Some joints of our small robot hang from one side of a servo. Four posts hold a support plate above that servo, and this is the post.

Take the upper face of the servo's lug as datum. The lug is plastic, 2.5 mm thick, with a 4.2 mm hole. Below it is a sheet tab with a captive M2 nut. The plate's underside must lie 9 mm above the lug. One M2 screw comes down through plate, post and lug into the nut. The servo's case begins 4 mm from the hole's centre.

The 4.2 mm hole is loose on an M2 screw, yet the servo has to end up centred on it.

The worst load comes at the hip: a stalled 2.1 N m servo tips the plate across two pairs of posts 10 mm apart, which is 105 N of push or pull at each. We need 4,800 a year.

A round sleeve with a spigot answers both needs: its 9 mm body sets the height, and its spigot centres the servo.

The spigot is 4.15 mm across, 0.05 mm less than the hole. It is 2.3 mm long, 0.2 mm less than the lug's thickness. If it reached the tab below, the screw would clamp the post to the tab and leave the lug loose.

The body is 6 mm across. That gives a shoulder 0.9 mm wide round the lug hole, and leaves 1 mm to the servo's case. A 2.2 mm bore clears the screw.

In aluminium 6061-T6 the 105 N is no problem: on the shoulder it is 105 / 14.4 mm² = 7.3 MPa. Pull is carried by the screw.

All diameters share one axis, so the post is turned from bar. Both ends have a 0.2 mm chamfer, which leads the spigot into its hole.

The part in build123d (millimetres):

```python
"""Post. Its spigot stands in the servo's lug hole, and centres the servo on the screw."""

from build123d import *

M2_CLEAR = 2.2
LUG_T = 2.5
LUG_HOLE_D = 4.2
POST_D, POST_L, POST_CHAMFER = 6, 9, 0.2
POST_SPIGOT = (LUG_HOLE_D - 0.05, LUG_T - 0.2)  # across and long
LOW = (Align.CENTER, Align.CENTER, Align.MIN)
HIGH = (Align.CENTER, Align.CENTER, Align.MAX)
d = POST_D
length = POST_L
spigot = POST_SPIGOT
bore = M2_CLEAR

with BuildPart() as post:
    Cylinder(d / 2, length, align=LOW)
    Cylinder(spigot[0] / 2, spigot[1], align=HIGH)
    ends = post.edges().filter_by(GeomType.CIRCLE).sort_by(Axis.Z)
    chamfer([ends[0], ends[-1]], POST_CHAMFER)
    Hole(bore / 2)

result = post.part
```
